Gearbox floor of a small servo; it carries motor, position sensor and gear shafts. Millimetres; z from the servo's floor, x from its middle.
- Sleeve below: 40.5×20.5, top z 18.5, rebate 39.3×19.3×0.9. Cover above z 25.2: same outline, inside 38.3×18.3.
- Motor, x -9.25: face z 20.3, pilot 5×0.8, M1.6 threads at y ±5.5. Its 3.54 pinion reaches z 24.7 and drives a 14.2 wheel at x -1, z 22.95-24.05.
- Sensor, x 10: face z 18.1, pilot 5×1, ears z 15.3 at y ±7, 1.7 screws.
- Bearing 10×3, x 10, top z 22.5: up to 185 N.
- Bush 4.4×2.1, x -1, below z 22.5.
- Fixed 2 mm pin, x -10.2, upward from z 26.3; its gear starts at z 28.8, with an 8.4 hollow below.
- Output's 2 mm stop pin: radius 6.15, from z 22.8; stop it at ±97° from +x.
- Screws: 2 mm through (±18, ±8); 1.7 mm from above at (3.1, ±8.2).
- Warm, greased; 20,000 yearly.

Every shaft's position starts in this part, so one piece should hold them all. At 20,000 a year I mould it in PA6-GF30, with the bearing, bush and outer-pin seats formed by pins in one mould half.

A 1.5 mm plate at z 21 to 22.5 separates gears from motor. The outer pin stands almost over the motor pinion, so a hood 6.4 mm across rises over the pinion and holds the pin in its top, 2.4 mm deep. It fits inside the gear's 8.4 mm hollow. A window in its side lets the first wheel reach the pinion.

The bearing seat is 9.98 mm, 0.02 tight on the ring. The motor pilot has only 0.01 mm of play, because it sets the first mesh. Two 4 mm stop ribs are tied into the side walls, so the pin's blow doesn't land on a free-standing rib. Lips above and below locate cover and sleeve.

The part in build123d (millimetres):

```python
"""Gear deck."""

from functools import cache
from math import radians, tan
from typing import NamedTuple
from build123d import *

LENGTH, WIDTH, CORNER_R = 40.5, 20.5, 0.6
SLEEVE_TOP = 18.5
SEAM = 25.2
DRAFT, EDGE, LEAD_IN = 0.7, 0.15, 0.3
CASE_SCREW_X, CASE_SCREW_Y, CASE_HOLE_D, CASE_POST_D = 18, 8, 2.2, 4.2
CASE_SCREWS = [(i * CASE_SCREW_X, j * CASE_SCREW_Y) for i in (-1, 1) for j in (-1, 1)]
TOP_SCREWS = [(3.1, j * 8.2) for j in (-1, 1)]
REBATE_RIM = 0.6
SPIGOT_H, SPIGOT_PLAY, LIP_PLAY, PILOT_PLAY, TRAY_WALL = 0.7, 0.1, 0.02, 0.01, 1.5


class Gear(NamedTuple):
    module: float
    teeth: int
    shift: float
    backlash: float = 0
    pressure_angle: float = 20

    @property
    def tip_d(self):
        return self.module * (self.teeth + 2 + 2 * self.shift)

    @property
    def root_d(self):
        return self.module * (self.teeth - 2.5 + 2 * self.shift)


class Pinion(NamedTuple):
    """A pinion whose end is turned down to a stub, which is pressed into the toothed hole of its wheel."""
    gear: Gear
    length: float
    stub_d: float
    stub_length: float
    pilot_d: float
    bore_d: float


def centres(a, b):
    return a.module * (a.teeth + b.teeth) / 2 + a.module * (a.shift + b.shift)


MOTOR_PINION, FIRST_WHEEL = Gear(0.3, 9, 0.4), Gear(0.3, 46, -0.4, 0.06)
FIRST_PINION = Pinion(Gear(0.3, 11, 0.45), 3.7, 3.6, 1.2, 3.1, 2.03)
HAT_PINION, THIRD_WHEEL = Pinion(Gear(0.4, 10, 0.4), 4.8, 4.5, 2, 3.7, 2.02), Gear(0.4, 36, -0.4, 0.025)
THIRD_PINION, OUTPUT_WHEEL = Pinion(Gear(0.5, 10, 0.4), 7, 5.6, 2.3, 4.6, 2.02), Gear(0.5, 34, -0.4, 0.015)
FIRST_FACE = 1.1
PRESS, THRUST_PLAY, END_PLAY, GEAR_GAP, RIM_GAP = 0.02, 0.05, 0.1, 0.5, 0.2
OUTPUT_X = 10
MIDDLE_X = OUTPUT_X - centres(THIRD_PINION.gear, OUTPUT_WHEEL)
OUTER_X = MIDDLE_X - centres(HAT_PINION.gear, THIRD_WHEEL)
MOTOR_X = MIDDLE_X - centres(MOTOR_PINION, FIRST_WHEEL)
OUTPUT, MIDDLE, OUTER, MOTOR = (OUTPUT_X, 0), (MIDDLE_X, 0), (OUTER_X, 0), (MOTOR_X, 0)
PIN_D = 2
OUTER_PIN_L = 9.8
BUSH_D = 4.4
BUSH_L = 2.1
BUSH_FLANGE = 0.3
BUSH_POCKET_D = BUSH_D - 2 * PRESS
BUSH_BOSS_D = 7.2
DECK_FLOOR, DECK_PLATE = 22.5, 1.5
DECK_UNDERSIDE = DECK_FLOOR - DECK_PLATE
FIRST_PINION_Z = DECK_FLOOR + BUSH_FLANGE + THRUST_PLAY
FIRST_WHEEL_Z = FIRST_PINION_Z + FIRST_PINION.stub_length - FIRST_FACE
THIRD_PINION_Z = FIRST_PINION_Z + FIRST_PINION.length + THRUST_PLAY
THIRD_PINION_TOP = THIRD_PINION_Z + THIRD_PINION.length
THIRD_WHEEL_Z = THIRD_PINION_TOP - THIRD_PINION.stub_length
HAT_WHEEL_Z = FIRST_WHEEL_Z + FIRST_FACE + GEAR_GAP
HAT_HEIGHT = THIRD_WHEEL_Z - GEAR_GAP - HAT_WHEEL_Z
HAT_PINION_Z = HAT_WHEEL_Z + HAT_HEIGHT - HAT_PINION.stub_length
COVER_BUSH_Z = THIRD_PINION_TOP + END_PLAY + BUSH_FLANGE
PIN_TOP = COVER_BUSH_Z + BUSH_L
OUTER_PIN_Z = PIN_TOP - OUTER_PIN_L
OUTPUT_Z = THIRD_PINION_Z
LOWER_BEARING = (6, 10, 3)  # MR106
LOWER_BEARING_Z = DECK_FLOOR - LOWER_BEARING[2]
RING_WALL = 0.45
RING_RELIEF = 0.15
STOP_ANGLE = 97
STOP_RIB, STOP_RIB_TO = 4, 7.8
COVER_WALL = 1.1
LIP_W, LIP_H, HOOD_D, PINION_ROOM_D, PINION_ROOM_TOP = 0.8, 0.9, 6.4, 4, 25
OUTPUT_BOSS_D, SMALL_POST_D, SMALL_PILOT_D, TOP_POST_FOOT = 13, 3.4, 1.4, 20.6
MOTOR_FACE = 20.3
MOTOR_PILOT_D = 5
MOTOR_PILOT_H = 0.8
MOTOR_SCREW_Y = 5.5
MOTOR_SCREW_SEAT = MOTOR_FACE + 1.9
MOTOR_SCREWS = [(MOTOR_X, j * MOTOR_SCREW_Y) for j in (-1, 1)]
POT_PILOT_D = 5
POT_FACE = LOWER_BEARING_Z - 1.4
POT_EAR_Y = 7
POT_EAR_DROP = 2.8
POT_SCREWS = [(OUTPUT_X, j * POT_EAR_Y) for j in (-1, 1)]
MOTOR_SCREW = (1.6, 4, 3.2, 1.3)
STANDING = (Align.CENTER, Align.CENTER, Align.MIN)


def level(z0, z1=None):
    """The plane at height z0, facing toward z1."""
    return Plane((0, 0, z0), x_dir=(1, 0, 0), z_dir=(0, 0, -1 if z1 is not None and z1 < z0 else 1))


def post(places, d, z0, z1, mode=Mode.ADD, draft=DRAFT):
    """Round bosses or holes, d across at z0 and narrowing toward z1."""
    end_d = d - 2 * abs(z1 - z0) * tan(radians(draft))
    cone(places, d, end_d, z0, z1, mode)


def cone(places, d0, d1, z0, z1, mode=Mode.ADD):
    with Locations(*[Pos(*place) * Location(level(z0, z1)) for place in places]):
        if d0 == d1:
            Cylinder(d0 / 2, abs(z1 - z0), align=STANDING, mode=mode)
        else:
            Cone(d0 / 2, d1 / 2, abs(z1 - z0), align=STANDING, mode=mode)


def bore(places, d, z0, z1, lead_in=0, draft=0):
    """Holes that open at z0, with a chamfer at the mouth."""
    post(places, d, z0, z1, Mode.SUBTRACT, draft)
    if lead_in:
        cone(places, d + 2 * lead_in, d - 2 * lead_in, z0, z0 + 2 * lead_in * (1 if z1 > z0 else -1), Mode.SUBTRACT)


def pad(length, width, radius, z0, z1, x=0, mode=Mode.ADD, draft=DRAFT):
    """A rounded rectangle at z0, narrowing toward z1."""
    with BuildSketch(level(z0, z1)) as outline, Locations((x, 0)):
        RectangleRounded(length, width, radius)
    extrude(outline.sketch, abs(z1 - z0), taper=draft, mode=mode)


def case_pad(inset, z0, z1, mode=Mode.ADD, draft=DRAFT):
    pad(LENGTH - 2 * inset, WIDTH - 2 * inset, CORNER_R, z0, z1, mode=mode, draft=draft)


def rim_at(part, z):
    """The outer edges of the flat faces at height z."""
    faces = part.faces().filter_by(Plane.XY).filter_by_position(Axis.Z, z - 0.001, z + 0.001)
    return [edge for face in faces for edge in face.outer_wire().edges()]


def spigot(z0, z1):
    """The lip by which deck and base stand in the sleeve's rebates."""
    with BuildPart() as lip:
        case_pad(REBATE_RIM + SPIGOT_PLAY, z0, z1, draft=4)
        case_pad(TRAY_WALL, z0, z1, Mode.SUBTRACT, draft=0)
        post(CASE_SCREWS, CASE_POST_D + 0.6, z0, z1, Mode.SUBTRACT, draft=0)
    return lip.part


@cache
def make_gear_deck():
    rib_top, hood_top, first_wheel_room = OUTPUT_Z - 0.3, HAT_PINION_Z - END_PLAY, FIRST_WHEEL.tip_d + 2 * RIM_GAP
    with BuildPart() as lip:
        case_pad(COVER_WALL + LIP_PLAY, SEAM, SEAM + LIP_H, draft=4)
        case_pad(COVER_WALL + LIP_PLAY + LIP_W, SEAM, SEAM + LIP_H, Mode.SUBTRACT, draft=0)
        post(CASE_SCREWS + TOP_SCREWS, CASE_POST_D + 0.4, SEAM, SEAM + LIP_H, Mode.SUBTRACT, draft=0)
    with BuildPart() as hood:  # carries the outer pin over the motor pinion
        post([OUTER], HOOD_D, DECK_FLOOR, hood_top)
        bore([MIDDLE], first_wheel_room, DECK_FLOOR, hood_top, draft=-DRAFT)
    with BuildPart() as stop:  # a rib on each side stops the output's pin; it is tied into the side wall
        for reach, thickness, top in ((STOP_RIB_TO, STOP_RIB, rib_top), (WIDTH / 2 - 1, STOP_RIB + 1, SEAM - EDGE)):
            with BuildSketch(level(DECK_FLOOR)), Locations(Location(OUTPUT, STOP_ANGLE)), Locations((0, PIN_D / 2)):
                Rectangle(reach, thickness, align=Align.MIN)
            extrude(amount=top - DECK_FLOOR, taper=0.5)
        bore([MIDDLE], first_wheel_room, DECK_FLOOR, rib_top, draft=-DRAFT)
        bore([OUTPUT], LOWER_BEARING[1] + 2 * LEAD_IN, DECK_FLOOR, rib_top, draft=-DRAFT)
    with BuildPart() as deck:
        case_pad(0, SEAM, SLEEVE_TOP, draft=0.5)
        chamfer(rim_at(deck, SEAM), EDGE)
        # gear side
        case_pad(COVER_WALL + LIP_PLAY + LIP_W, SEAM, DECK_FLOOR, Mode.SUBTRACT)
        post(CASE_SCREWS, CASE_POST_D, DECK_FLOOR, SEAM)
        post(TOP_SCREWS, SMALL_POST_D, DECK_FLOOR, SEAM)
        add(lip.part)
        add(hood.part)
        add([stop.part, stop.part.mirror(Plane.XZ)])
        # motor side
        case_pad(TRAY_WALL, SLEEVE_TOP, DECK_UNDERSIDE, Mode.SUBTRACT)
        add(spigot(SLEEVE_TOP, SLEEVE_TOP - SPIGOT_H))
        post(CASE_SCREWS, CASE_POST_D, DECK_UNDERSIDE, SLEEVE_TOP)
        post(TOP_SCREWS, SMALL_POST_D, DECK_UNDERSIDE, TOP_POST_FOOT)
        post([OUTPUT], OUTPUT_BOSS_D, DECK_UNDERSIDE, POT_FACE)
        post(POT_SCREWS, SMALL_POST_D + 0.4, DECK_UNDERSIDE, POT_FACE - POT_EAR_DROP)
        post(MOTOR_SCREWS, SMALL_POST_D + 0.6, DECK_UNDERSIDE, MOTOR_FACE)
        post([MOTOR], MOTOR_PILOT_D + 2.6, DECK_UNDERSIDE, MOTOR_FACE)
        post([MIDDLE], BUSH_BOSS_D, DECK_UNDERSIDE, MOTOR_FACE)
        # holes
        bore(CASE_SCREWS, CASE_HOLE_D, SEAM, SLEEVE_TOP, draft=-0.5)
        bore(TOP_SCREWS, SMALL_PILOT_D, SEAM, TOP_POST_FOOT, 0.2, draft=0.5)
        bore(POT_SCREWS, SMALL_PILOT_D, POT_FACE - POT_EAR_DROP, DECK_UNDERSIDE, 0.2, draft=0.5)
        bore(MOTOR_SCREWS, MOTOR_SCREW[2] + 0.4, DECK_FLOOR, MOTOR_SCREW_SEAT, draft=DRAFT)
        bore(MOTOR_SCREWS, MOTOR_SCREW[0] + 0.2, DECK_FLOOR, MOTOR_FACE)
        bore([MOTOR], MOTOR_PILOT_D + PILOT_PLAY, MOTOR_FACE, MOTOR_FACE + MOTOR_PILOT_H + 0.1, 0.2)
        bore([MOTOR], PINION_ROOM_D, DECK_UNDERSIDE, PINION_ROOM_TOP, draft=DRAFT)
        bore([OUTER], PIN_D - PRESS, hood_top, OUTER_PIN_Z, EDGE)
        bore([MIDDLE], BUSH_POCKET_D, DECK_FLOOR, MOTOR_FACE, EDGE)
        bore([OUTPUT], LOWER_BEARING[1] - PRESS, DECK_FLOOR, LOWER_BEARING_Z, 0.2)
        bore([OUTPUT], LOWER_BEARING[1] - 3 * RING_WALL, LOWER_BEARING_Z, LOWER_BEARING_Z - RING_RELIEF)
        bore([OUTPUT], POT_PILOT_D + PILOT_PLAY, POT_FACE, LOWER_BEARING_Z, 0.2)
    return deck.part


result = make_gear_deck()
```
